Behind an outer door of a transformer room stands a fixed guard, so that opening the door doesn't give access to live parts. Datum: the middle of the doorway on the sill; y runs inward from the door's outer face.

- Doorway 870 wide and 2,100 high. The posts' inner faces lie at y = 34, with M8 studs at x = ±419, z = 350 and 1,750, pointing inward.
- The guard may be released only from inside the room.
- The door's bolt cases reach y = 53, its other fittings less. The stay below reaches z = 66. Door stops fill z = 0 to 30 and 2,070 to 2,100.
- Two door bolts must be worked through it: 8 mm knobs at x = 335, near z = 112 and 1,988, which travel 25 and reach y = 76.
- The transformer must be visible through it, but no hand may pass.
- 300 a year.

The guard has to pass in front of the door's fittings and still seat on the posts, so I fold it as a shallow hat from 1.5 mm steel sheet. Its main face lies at y = 58, which is 5 clear of the bolt cases, and two 32 mm feet step back to the posts at y = 34. The folds also stiffen the long edges.

The hat runs from z = 72 to 2,068, between the stay and the upper stop. The 42 mm left open below it for the stay would admit a flat hand at floor level, and with it a spanner to the lower nuts, 278 above the edge. So a skirt of the same sheet is welded to its lower edge: level at z = 72 inward to y = 77, which is 4 behind the stay's pivot end, then down to z = 8. Its ends are folded toward the door at x = ±399, as far as y = 38, just clear of the door stop. The widest gap left below is 13, at the floor. The skirt is no deeper because the guard is lowered in before the roof goes on, 34 inward of its seat, and there the skirt passes the transformer's conservator by only 5. The top is closed too. The main face stands 22 behind the upper stop's back, and the stop's flange lies 27 above the hat's edge; ISO 13857 reckons that a slot over 20 wide can pass an arm. So the main face runs on between the folds to z = 2,092. That leaves 3 under the flange, and at each end a hole of 22 x 27, too small for a hand. Holes of 11 for the M8 studs allow for welding error in the frame. The nuts go on from the room's side, so with these gaps closed, nobody outside can reach them.

For the view I cut 39 slots, 18 x 300, in three rows between z = 930 and 1,870. A finger can enter an 18 mm slot, but a hand can't. Two windows, 30 x 50, let the bolt knobs through with their 25 of travel. Both sheets are laser-cut and bent; the skirt is welded on, and the whole is powder-coated.

The part in build123d (millimetres):

```python
"""End rear guard."""

from build123d import *

def grid(us, vs):
    return [(u, v) for u in us for v in vs]


def row(count, pitch, middle=0):
    return [middle + (k - (count - 1) / 2) * pitch for k in range(count)]


CLEAR = {4: 4.5, 5: 5.5, 6: 6.6, 8: 9, 10: 11, 12: 13.5, 16: 17.5}
BOTH = (-1, 1)
CUT = Mode.SUBTRACT
DOOR_H = 2100
END_REAR_LEAF = 870
FRAME_T = 3
LIGHT_T = 1.5
SKIN_R = 3
REBATE = 31
END_BOLT_INSET = 100
BOLT_Z = 100
BOLT_THROW = 25

class Leaf:
    """The door leaf before the guard. hand: 1 if hinged at the left, seen from outside"""
    width, hand = END_REAR_LEAF, 1


END_REAR = Leaf()
GUARD_Y, GUARD_ZS, GUARD_FOOT, GUARD_SLOT, GUARD_STUD_INSET, GUARD_STUD_ZS = 58, (72, 2068), 32, 18, 16, (350, 1750)  # behind the end doors
GUARD_TOP, SKIRT_Y, SKIRT_BACK, SKIRT_Z = 2092, 77, 38, 8  # the main face ends under the upper door stop's flange; the skirt hangs behind the stay, and its ends reach back to the lower stop


def outline(points):
    area = sum(a[0] * b[1] - a[1] * b[0] for a, b in zip(points, [*points[1:], points[0]]))
    with BuildSketch() as sketch:
        Polygon(*(points if area > 0 else points[::-1]), align=None)
    return sketch.sketch


def rectangles(places, width, height, radius=0):
    with BuildSketch() as sketch:
        with Locations(*places):
            RectangleRounded(width, height, radius) if radius else Rectangle(width, height)
    return sketch.sketch


def circles(places, diameter):
    with BuildSketch() as sketch:
        with Locations(*places):
            Circle(diameter / 2)
    return sketch.sketch


def folded(points, thickness, radius=None):
    """Section of bent sheet. The points run along one face, with the metal on their left (on their right if the thickness is negative)."""
    radius = radius or abs(thickness)
    face = [Vector(p) for p in points]
    ways = [(b - a).normalized() for a, b in zip(face, face[1:])]
    lefts = [Vector(-w.Y, w.X) for w in (ways[0], *ways, ways[-1])]
    back = [p + (a + b) * (thickness / (1 + a.dot(b))) for p, a, b in zip(face, lefts, lefts[1:])]
    inside, outside = [], []
    for p, q, a, b in zip(face[1:], back[1:], ways, ways[1:]):
        hollow = a.cross(b).Z * thickness < 0
        inside.append(p if hollow else q)
        outside.append(q if hollow else p)
    sharp = outline([(p.X, p.Y) for p in face + back[::-1]])
    with BuildSketch() as sketch:
        add(sharp)
        for bends, size in ((inside, radius), (outside, radius + abs(thickness))):
            fillet([v for v in sketch.vertices() if any((Vector(v) - p).length < 1e-4 for p in bends)], size)
    return sketch.sketch


def prism(sketch, axis, start, end, mode=Mode.ADD):
    """Extrudes a sketch along X (drawn in y, z), Y (drawn in x, z) or Z (drawn in x, y)."""
    low, high = sorted((start, end))
    plane = {"X": Plane.YZ.offset(low), "Y": Plane.XZ.offset(-high), "Z": Plane.XY.offset(low)}[axis]
    extrude(plane.location * sketch, high - low, dir=plane.z_dir, mode=mode)


def holes(diameter, axis, start, end, places=((0, 0),)):
    prism(circles(places, diameter), axis, start, end, CUT)


def guard_studs(leaf):
    return grid(row(2, leaf.width - 2 * GUARD_STUD_INSET), GUARD_STUD_ZS)


leaf = END_REAR

edge, seat = leaf.width / 2 - 4, REBATE + FRAME_T
wall = edge - GUARD_FOOT
flat = wall - SKIN_R  # where the main face begins to fold
with BuildPart() as part:
    prism(folded([(s * x, y) for s in BOTH for x, y in ((edge - GUARD_FOOT, GUARD_Y), (edge - GUARD_FOOT, seat), (edge, seat))[::s]], LIGHT_T, SKIN_R), "Z", *GUARD_ZS)
    prism(outline([(-flat, GUARD_ZS[1]), (flat, GUARD_ZS[1]), (flat, GUARD_TOP), (-flat, GUARD_TOP)]), "Y", GUARD_Y, GUARD_Y + LIGHT_T)  # the main face runs on between the folds
    prism(folded([(GUARD_Y, GUARD_ZS[0]), (SKIRT_Y, GUARD_ZS[0]), (SKIRT_Y, SKIRT_Z)], LIGHT_T, SKIN_R), "X", -flat, flat)  # the skirt, welded to the lower edge
    prism(folded([(-wall, SKIRT_BACK), (-wall, SKIRT_Y), (wall, SKIRT_Y), (wall, SKIRT_BACK)], LIGHT_T, SKIN_R), "Z", SKIRT_Z, GUARD_ZS[0] - SKIN_R)  # its folded ends
    prism(rectangles(grid(row(leaf.width // 50 - 4, 50), row(3, 320, 1400)), GUARD_SLOT, 300), "Y", GUARD_Y, GUARD_Y + LIGHT_T, CUT)
    prism(rectangles(grid([leaf.hand * (leaf.width / 2 - END_BOLT_INSET)], row(2, DOOR_H - 2 * BOLT_Z - BOLT_THROW, DOOR_H / 2)), 30, 50, 5), "Y", GUARD_Y, GUARD_Y + LIGHT_T, CUT)
    holes(CLEAR[10], "Y", seat, seat + LIGHT_T, guard_studs(leaf))

result = part.part
```
